Behind a drone's firewall, the fixed fuselage skin ends and a removable engine cowl begins. This part backs the seam over the upper left quarter and takes the cowl's screws.

Origin: centre line, ground level, rear face of the firewall.

- The seam lies 20 mm aft. Both skins are 2 mm thick, flush outside.
- At the seam the outside is 356 mm wide at a height of 760 mm, and its crown is at 911 mm. It narrows toward the tail.
- The part is fixed to the firewall and to the fuselage skin; the cowl lifts off.
- The cowl's tapping screws, 2.9 × 9.5 mm, stand square to the skin 30 mm aft, about 55 mm apart. The first is half a pitch from the crown, and five fall in this quarter.
- Load: under 20 N a screw, with engine vibration and warm air.

Forty a year.

The seam needs a ledge that reaches under both skins. This one is a 4 mm strip that follows the narrowing fuselage from the firewall to 41 mm aft: 20 mm under the fixed skin for glue, and 21 mm under the cowl. Its outside lies 2.3 mm below the fuselage's outside, so 0.3 mm stays free under a 2 mm skin for glue and for the formed skin's tolerance.

A 9.5 mm screw passes 2 mm of cowl and needs more than a 4 mm strip to hold in. Each of the five screws therefore has a boss 8 mm across that reaches 11 mm below the outside, with a 2.3 mm pilot hole. Each boss points along its own screw.

Those directions and the double curve suit sintered nylon, which needs neither tool nor draft. The quarter ends between two screws, so no boss is cut.

CAD program (FreeCAD, mm):

```python
"""Upper cowl ring left. x points to the left, y aft and z up from the ground; the firewall's rear face lies at y = 725."""

import math
import FreeCAD as App
import Part
from FreeCAD import Vector

BOND = 0.1
SPLIT = 0.09  # how far from the centre line the part ends at the crown
DRAFT = 1.5  # degrees, on the sides, crown and keel of formed shells
PILOT = 2.3
BELLY = 460
HULL = (
    (-1216, 8, 542, 558, 550, 0, 2, 2),
    (-1195, 45, 521, 594, 550, 5, 2, 2.2),
    (-1135, 104, 495, 657, 553, 25, 2, 2.5),
    (-1020, 171, 471, 741, 556, 80, 2, 2.8),
    (-850, 222, BELLY, 797, 560, 130, 2.05, 3),
    (-560, 247, BELLY, 821, 610, 156, 2.3, 2.9),
    (-280, 256, BELLY, 834, 660, 172, 2.65, 2.7),
    (-124, 258, BELLY, 860, 660, 172, 2.85, 2.7),
    (10, 259, BELLY, 905, 660, 172, 2.9, 2.65),
    (150, 259, BELLY, 922, 660, 172, 2.9, 2.6),
    (400, 252, BELLY, 933, 660, 168, 2.7, 2.4),
    (480, 246, BELLY, 935, 664, 130, 2.6, 2.3),
    (600, 226, 496, 932, 700, 90, 2.5, 2.3),
    (745, 178, 564, 911, 760, 40, 2.4, 2.3),
    (820, 150, 602, 899, 780, 20, 2.4, 2.3),
    (900, 122, 656, 880, 790, 10, 2.4, 2.3),
    (965, 88, 712, 864, 790, 0, 2.4, 2.3),
)
HULL_WALL = 2
SCREW_PITCH = 55
COWL_SCREW_Y = 755
LIP, LIP_DEEP = 4, HULL_WALL + BOND
BOSS, BOSS_DEEP = 8, 11  # round a tapping screw in a printed piece: diameter, and depth under the skin's outside
FRAME = 6
FIREWALL_Y = 722
COWL_RING_Y = (FIREWALL_Y + FRAME / 2 + BOND, 766)


def sin(degrees):
    return math.sin(math.radians(degrees))


def cos(degrees):
    return math.cos(math.radians(degrees))


def tan(degrees):
    return math.tan(math.radians(degrees))


LEAN = tan(DRAFT)


def solve(rises, low, high):
    """Where a rising function passes 0."""
    for _ in range(30):
        low, high = (low, (low + high) / 2) if rises((low + high) / 2) > 0 else ((low + high) / 2, high)
    return (low + high) / 2


def running(steps):
    """The running total of steps, from 0 on."""
    totals = [0]
    for step in steps:
        totals.append(totals[-1] + step)
    return totals


def fairing(rows):
    """How far each row lies along the body, and how its sizes change there without overshooting."""
    steps = [math.hypot(b[0] - a[0], max(abs(v - u) for u, v in zip(a[1:4], b[1:4]))) for a, b in zip(rows, rows[1:])]
    rates = [[(v - u) / h for u, v in zip(a, b)] for a, b, h in zip(rows, rows[1:], steps)]
    inner = [[2 * p * q / (p + q) if p * q > 0 else 0 for p, q in zip(a, b)] for a, b in zip(rates, rates[1:])]
    return running(steps), [rates[0], *inner, rates[-1]]


RUN, SLOPES = fairing(HULL)


def row_along(s):
    k = min(max(sum(r <= s for r in RUN) - 1, 0), len(HULL) - 2)
    h = RUN[k + 1] - RUN[k]
    t = (s - RUN[k]) / h
    return [(1 + 2 * t) * (1 - t) ** 2 * a + t * (1 - t) ** 2 * h * p + t * t * (3 - 2 * t) * b + t * t * (t - 1) * h * q
            for a, b, p, q in zip(HULL[k], HULL[k + 1], SLOPES[k], SLOPES[k + 1])]


def run_to(y):
    return solve(lambda s: row_along(s)[0] - y, -12, RUN[-1] + 20)


def station(y):
    """The faired row at y."""
    return row_along(run_to(y))


def stations(start, end, pitch):
    """Evenly spaced places from start to end: a loft through uneven sections bulges."""
    a, b = run_to(start), run_to(end)
    count = max(round((b - a) / pitch), 2)
    return [start, *(row_along(a + (b - a) * k / count)[0] for k in range(1, count)), end]


def fullness(row, x, z):
    """Under 1 inside the section of that row, over 1 outside."""
    _, half, bottom, top, mid, flat, above, below = row
    wide, high = abs(x) + LEAN * abs(z - mid), abs(z - mid) + LEAN * abs(x) * (mid > BELLY)
    if z >= mid:
        return (wide / half) ** above + (high / (top - mid)) ** above
    return (max(wide - flat, 0) / (half - flat)) ** below + (high / (mid - bottom)) ** below


def hull(y, angle):
    """The point of the hull's outside at y, in that direction from its widest line, and its normal."""
    row, c, s, step = station(y), cos(angle), sin(angle), 0.05
    centre = row[4]
    r = solve(lambda r: fullness(row, r * c, centre + r * s) - 1, 0, 400)
    x, z = r * c, centre + r * s
    normal = Vector(fullness(row, x + step, z) - fullness(row, x - step, z),
                    fullness(station(y + step), x, z) - fullness(station(y - step), x, z),
                    fullness(row, x, z + step) - fullness(row, x, z - step))
    normal.normalize()
    return Vector(x, y, z), normal


def girth(y, count=56):
    """Points and normals all round the hull at y, from the keel on."""
    return [hull(y, 360 * k / count - 90) for k in range(count)]


def ring(y, depth):
    """Points all round the hull, depth under its outside; they stay at y."""
    points = []
    for p, n in girth(y):
        along = Vector(0, 1, 0) - n * n.y
        points.append(p - n * depth + along * (depth * n.y / along.y))
    return points


def hoop(points, start=0):
    """A closed smooth wire through points."""
    points = points[start:] + points[:start]
    curve = Part.BSplineCurve()
    curve.interpolate(Points=points, PeriodicFlag=True, Parameters=[float(k) for k in range(len(points) + 1)])
    return Part.Wire([curve.toShape()])


def wall_between(inner, outer):
    """The solid between two lofts through the same number of wires."""
    faces = []
    for wires in (inner, outer, [inner[0], outer[0]], [inner[-1], outer[-1]]):
        faces += Part.makeLoft(wires, False, False, False, 8).Faces
    skin = Part.makeCompound(faces)
    skin.sewShape()
    return Part.makeSolid(skin.Shells[0])


def shell_wires(start, end, depth, seam):
    wires = []
    for y in stations(start, end, min(30, (end - start) / 3)):
        points = ring(y, depth)
        wires.append(hoop(points, seam * len(points) // 4))
    return wires


def shell(start, end, depth, wall, seam=0):
    """A wall that follows the hull from start to end, depth under its outside."""
    return wall_between(shell_wires(start, end, depth + wall, seam), shell_wires(start, end, depth, seam))


def round_hull(y, first):
    """Points and normals of a ring of screws down the hull's left side; first: how many pitches from the crown the first one lies."""
    points = [hull(y, 90 - 3 * k)[0] for k in range(61)]
    run = running([(b - a).Length for a, b in zip(points, points[1:])])
    gaps = round(run[-1] / SCREW_PITCH)
    spots = []
    for gap in range(gaps):
        s = run[-1] * (gap + first) / gaps
        k = sum(r <= s for r in run) - 1
        spots.append(hull(y, 90 - 3 * (k + (s - run[k]) / (run[k + 1] - run[k]))))
    return spots


COWL_SPOTS = round_hull(COWL_SCREW_Y, 0.5)


def lip(span, keep, spots, seam=3, slack=0.08):
    """A strip under the skin with a boss for each screw of a cover."""
    strip = shell(*span, LIP_DEEP + slack, LIP, seam).common(keep)
    bosses = [Part.makeCylinder(BOSS / 2, BOSS_DEEP - LIP_DEEP - LIP / 2, point - normal * BOSS_DEEP, normal)
              for point, normal in spots]
    holes = [Part.makeCylinder(PILOT / 2, 2 * BOSS_DEEP, point - normal * (2 * BOSS_DEEP), normal)
             for point, normal in spots]
    return strip.fuse(bosses).cut(holes)


def cowl_ring():
    """The upper quarter; it meets the lower one between two screws."""
    middle = len(COWL_SPOTS) // 2
    z = round((COWL_SPOTS[middle - 1][0].z + COWL_SPOTS[middle][0].z) / 2)
    keep = Part.makeBox(400 - SPLIT, 1000, 300 - BOND / 2, Vector(SPLIT, 0, z + BOND / 2))
    return lip(COWL_RING_Y, keep, COWL_SPOTS[:middle], slack=0.2)


result = cowl_ring()
Part.show(result)
```
